- Holds two crossed worm shafts of a cutting carriage in line and keeps their grease in. The axle passes through it but runs in the case.
- Datum: x from the case's centreline, y from its front, z from the plate being cut.
- Axle: along x at y 32, z 44.8. Wheel on it 40 mm in diameter; clutch 40 mm.
- Upright shaft at x 38.5, y 60: bearing 608 from z 23 to 30, bearing 6300 below z 88.8. It carries a 20 mm worm and a 27 mm gear, and up to 80 N along its axis, up or down, as the drive reverses.
- Second shaft along y at x 20, z 68: two 608 bearings between y 80 and 98, with a 14 mm worm.
- A flat retainer on two M3 screws keeps each shaft's bearings in: on top, with its screws 23 mm from the upright shaft's axis, and on the back, 16 mm from the second shaft's.
- Case posts meet it at z 89, at (7, 53), (48, 89) and (7, 88).
- A clutch control, 18 mm in diameter, enters from above at (16, 30).
- Room: x −5 to 61, y 8 to 100, above z 17. Below z 41.5 the case's front slants back, to y 16 at z 17.
- Yearly need: 2,000.

Both shafts need accurate seats in one body, and the axle must pass straight through. A hollow aluminium extrusion gives the closed room along the axle for the price of a saw cut. I saw it 59 mm long; flat covers on M3 screws close the two open ends.

The upright shaft's seats are bored from the top in one set-up, 35 mm for the 6300 and 22 mm for the 608. The larger bore also lets the 27 mm gear pass, so the shaft drops in assembled. The lower bearing stands on a ledge at z 23, which takes the downward thrust; the retainer on top takes the upward. The other shaft enters from the back through a 22 mm bore with a shoulder at y 80; the 18 mm hole beyond passes its worm.

Two of the three post screws have 8 mm seats for hollow dowels round them, bored with the upright shaft's seats. These hold the gear distance to the axle. An M6 hole in the roof takes a grease nipple.

The part in CadQuery (millimetres):

```python
"""Gear frame. With its two covers it is a closed, grease-packed housing round both worm stages and the clutch's teeth."""

import math
import cadquery as cq

X, Y, Z = cq.Vector(1, 0, 0), cq.Vector(0, 1, 0), cq.Vector(0, 0, 1)
COARSE = {2.5: 0.45, 3: 0.5, 4: 0.7, 5: 0.8, 6: 1, 8: 1.25, 10: 1.5}


def plain(at, way, d, depth):
    return at, way, [(d, depth)]


def tapped(at, way, d, length):
    pitch = COARSE[d]
    return at, way, [(d, length), (round(d - pitch, 2), length + 2 * pitch)]


def polar(r, angle, centre=(0, 0)):
    return centre[0] + r * math.cos(math.radians(angle)), centre[1] + r * math.sin(math.radians(angle))


def lean(height, angle):
    return height * math.tan(math.radians(angle))


AXLE_Y = 32
B6300 = (10, 35, 11)
B608 = (8, 22, 7)
RING_PLAY = 0.01
BEARING_FLOAT = 0.2
LEAD_IN = 0.4
FIRST_TEETH = 25
FIRST_WORM = 12
SECOND_TEETH = 38
SECOND_WORM = 18
CONE_X, MOTOR_Z = 20, 68
WORM_X, WORM_Y = CONE_X + (FIRST_TEETH + FIRST_WORM) / 2, AXLE_Y + (SECOND_TEETH + SECOND_WORM) / 2
CONE_BEARINGS = (80, 91)
CONE_CLIP = CONE_BEARINGS[1] + B608[2]
FRAME_L, FRAME_TOP, FRAME_BACK, FRAME_STEP, FRAME_ROOF = 59, 89, CONE_CLIP + BEARING_FLOAT, 30, 73
FRAME_PROFILE = [(17, 20), (90, 20), (90, 42), (FRAME_BACK, 47), (FRAME_BACK, FRAME_TOP), (39.5, FRAME_TOP), (39.5, FRAME_ROOF), (8.6, FRAME_ROOF), (8.6, 33)]
GEAR_ROOM = [(18.5, 24), (42, 24), (46.5, FRAME_STEP), (78, FRAME_STEP), (78, 78), (44.5, 78), (44.5, 70), (41.5, 67), (21, 67), (11.2, 56), (11.2, 35)]
GEAR_COVER_SCREWS = [(13.5, 68), (50, 25), (81.5, 34), (81.5, 82)]
GREASE_AT = (42, 33)
FRAME_POSTS = [(7, 53), (48, 89), (7, 88)]
DOWELLED, FRAME_DOWEL, DOWEL_SEAT, DOWEL_FIT = FRAME_POSTS[:2], (5.5, 8.01, 7), 4, 0.01  # hollow dowels 8 m6 round two of the screws: tight in the frame, sliding in the case
RETAINERS = {"worm": (28, 20.5, 23, 135), "cone": (18, 12.5, 16, 0)}  # hole, rim radius, radius and angle of the ears
CLUTCH_X = 16
CLUTCH_Y = 30
ECCENTRIC_D = 18


def ears(kind, centre=(0, 0)):
    return [polar(RETAINERS[kind][2], RETAINERS[kind][3] + a, centre) for a in (0, 180)]


FRAME_BORES = [  # for bearings 6300 and 608
    ((WORM_X, WORM_Y, FRAME_TOP), -Z, [(B6300[1] + RING_PLAY, 12), (B608[1] + RING_PLAY, FRAME_TOP - FRAME_STEP + B608[2]), (18, 70)]),
    ((CONE_X, FRAME_BACK, MOTOR_Z), -Y, [(B608[1] + RING_PLAY, FRAME_BACK - CONE_BEARINGS[0]), (18, 21)]),
]
FRAME_HOLES = [
    *[tapped((x, y, FRAME_TOP - DOWEL_SEAT), -Z, 5, 8.7) for x, y in DOWELLED],
    tapped((*FRAME_POSTS[2], FRAME_TOP), -Z, 5, 12.3),
    plain((CLUTCH_X, CLUTCH_Y, FRAME_ROOF), -Z, ECCENTRIC_D + 0.5, 7.5),
    tapped((*GREASE_AT, FRAME_ROOF), -Z, 6, 8),
    *[tapped((x, y, z), way, 3, 5.6) for x, way in ((0, X), (FRAME_L, -X)) for y, z in GEAR_COVER_SCREWS],
    *[tapped((x, y, FRAME_TOP), -Z, 3, 7.5) for x, y in ears("worm", (WORM_X, WORM_Y))],
    *[tapped((x, FRAME_BACK, z), -Y, 3, 7.5) for x, z in ears("cone", (CONE_X, MOTOR_Z))],
]


def peg(at, way, d, length, draft=0):
    """A round that starts at a point and narrows by its draft."""
    if draft:
        return cq.Solid.makeCone(d / 2, d / 2 - lean(length, draft), length, cq.Vector(at), way)
    return cq.Solid.makeCylinder(d / 2, length, cq.Vector(at), way)


def drill(at, way, rounds):
    """The tool for a drilled or tapped hole, with the drill's point."""
    side, start = [(0, -0.5)], -0.5
    for d, depth in rounds:
        side += [(d / 2, start), (d / 2, depth)]
        start = depth
    side.append((0, depth + lean(d / 2, 31)))
    tool = cq.Workplane("XZ").polyline(side).close().revolve(360, (0, 0, 0), (0, 1, 0))
    return tool.val().moved(cq.Plane(cq.Vector(at), normal=way).location)


frame = cq.Workplane("YZ").polyline(FRAME_PROFILE).close().extrude(FRAME_L)
frame = frame.cut(cq.Workplane("YZ").polyline(GEAR_ROOM).close().extrude(FRAME_L))

for at, way, rounds in FRAME_BORES:
    for d, depth in rounds:
        frame = frame.cut(peg(at, way, d, depth))
    frame = frame.cut(peg(at, way, rounds[0][0] + 2 * LEAD_IN, 1, 45))
frame = frame.cut(peg((WORM_X, WORM_Y, FRAME_STEP), -Z, B608[1] + RING_PLAY + 2 * LEAD_IN, 1, 45))

seat_d = FRAME_DOWEL[1] - DOWEL_FIT
for x, y in DOWELLED:
    frame = frame.cut(peg((x, y, FRAME_TOP), -Z, seat_d, DOWEL_SEAT))
    frame = frame.cut(peg((x, y, FRAME_TOP), -Z, seat_d + 3 * LEAD_IN, 1, 59))

for hole in FRAME_HOLES:
    frame = frame.cut(drill(*hole))

result = frame
```
